A small drone shows its nose at dusk by a white LED behind each cheek. Please design the window for the cheek on the right as seen from ahead. It should spread the light, and hide the board when the lamp is off.

Datum: the cheek's outer face at the nose corner, x rearward along the cheek, h above the floor, depth inward; mm. The opening's corners at the outer face are (1.8,56), (1.8,53.2), (10.8,47.4), (18.8,46.9) and (19.3,54.4), with radii of 0.6, 0.6, 2, 1.5 and 0.6. Its sides run in obliquely, 0.74 rearward for each mm of depth. The shell is ABS, 1.1 thick.

The LED sits near x 11.5, h 51.5, on a board whose face is 5 deep. A post at each end of the board comes forward to a depth of 3.7; keep out beyond a depth of 3.5. The window is put in from inside and must lie flush outside. No load but a fingertip. 50,000 a year.

Polycarbonate, injection moulded and smoked, lets the LED through and hides the board when it is off. The front part slides in from behind. Its rear end follows the opening's slant with 0.1 mm of play; its nose end is straight, to leave the mould freely, which leaves a gap of about 1 mm at the skin. Its face lies within 0.1 mm of the skin.

Behind the wall a 1.3 mm plate reaches past the opening at both ends, by about 1.2 mm at the nose end. It sets the depth and gives the glue a place out of sight. A fingertip pushes the window against the glue only, which is enough here.

The back has a 1.1 mm deep pocket with slanting sides. These facets bend the light of a single LED toward the ends of the window, but the end ones bend it too far. The rear one leans 27 degrees, so light that enters it meets the outer face at 42 degrees or more, and polycarbonate throws back all beyond 39. The nose one runs aslant and leans 40 degrees; light that enters it nearer the nose than about x 8 to 9 is thrown back too, and the rest gets out. Before the window is made, the pocket's sides must get a matt texture from the mould, which scatters the light outward. The middle keeps 1.35 mm of material, and the plate ends 2.5 mm deep, clear of the LED.

CAD program (CadQuery, mm):

```python
"""Right lamp window. x runs rearward along the cheek, y is the height h above the floor, and z points outward from the cheek's face, so depth is -z."""

from math import atan2, cos, tan
import cadquery as cq

WALL = 1.1
GAP = 0.1
NOSE_Y = -72
NOSE_CORNER = (23.5, NOSE_Y)
CHEEK = (41.8, -58.5)
LAMP = [(1.8, 56.0, 0.6), (1.8, 53.2, 0.6), (10.8, 47.4, 2), (18.8, 46.9, 1.5), (19.3, 54.4, 0.6)]  # along the cheek, height above the floor, corner radius
LAMP_SEAT = -WALL - 0.1
ALONG_CHEEK = (cq.Vector(*CHEEK) - cq.Vector(*NOSE_CORNER)).normalized()


def rim(points, inset=0, z=0):
    """A closed outline through convex corners (x, y, radius), anticlockwise, moved inward by inset."""
    spots, corners = [cq.Vector(p[0], p[1], z) for p in points], []
    for k, p in enumerate(points):
        a, b = (spots[k] - spots[k - 1]).normalized(), (spots[(k + 1) % len(spots)] - spots[k]).normalized()
        turn = atan2(a.cross(b).z, a.dot(b))
        inward = cq.Vector(-a.y - b.y, a.x + b.x, 0).normalized()
        corner = spots[k] + inward * (inset / cos(turn / 2))
        r = max(p[2] - inset, 0.2) if len(p) > 2 else 0
        reach = r * tan(turn / 2)
        corners.append((corner - a * reach, corner + inward * (r * (1 / cos(turn / 2) - 1)), corner + b * reach))
    edges = []
    for (start, middle, end), following in zip(corners, corners[1:] + corners[:1]):
        if (end - start).Length > 1e-5:
            edges.append(cq.Edge.makeThreePointArc(start, middle, end))
        if (following[0] - end).Length > 1e-5:
            edges.append(cq.Edge.makeLine(end, following[0]))
    return cq.Wire.assembleEdges(edges)


def stack(*levels):
    """A ruled loft through levels (z, outline, inset)."""
    return cq.Workplane(obj=cq.Solid.makeLoft([rim(points, inset, z) for z, points, inset in levels], True))


def prism(points, z0, z1, inset=0):
    """An outline extruded from z0 to z1."""
    return cq.Workplane(obj=cq.Solid.extrudeLinear(rim(points, inset, z0), [], cq.Vector(0, 0, z1 - z0)))


def lamp_opening(inset=0, z0=-1.5, z1=30):
    """Drawn straight ahead through the slanted cheek."""
    ahead = cq.Vector(-ALONG_CHEEK.y / ALONG_CHEEK.x, 0, 1)
    outline = rim(LAMP, inset).translate(ahead * z0)
    return cq.Workplane(obj=cq.Solid.extrudeLinear(outline, [], ahead * (z1 - z0)))


result = (
    prism(LAMP, LAMP_SEAT, -0.05, GAP)
    .translate((-LAMP_SEAT * ALONG_CHEEK.y / ALONG_CHEEK.x, 0, 0))
    .intersect(lamp_opening(GAP))
    .union(prism([(1.4, 53.2), (10.8, 48.2), (20.4, 48.2), (20.4, 54), (1.4, 55.6)], LAMP_SEAT - 1.3, LAMP_SEAT))  # rests behind the wall
    .cut(stack((LAMP_SEAT - 1.4, [(5, 54.2, 0.3), (11.4, 49.6, 0.6), (18.4, 49.6, 0.6), (18.4, 53, 0.6)], 0),
               (LAMP_SEAT - 0.2, [(9, 53, 0.2), (12, 51, 0.3), (16, 51, 0.3), (16, 52.4, 0.3)], 0)))  # facets that spread the light
)
```
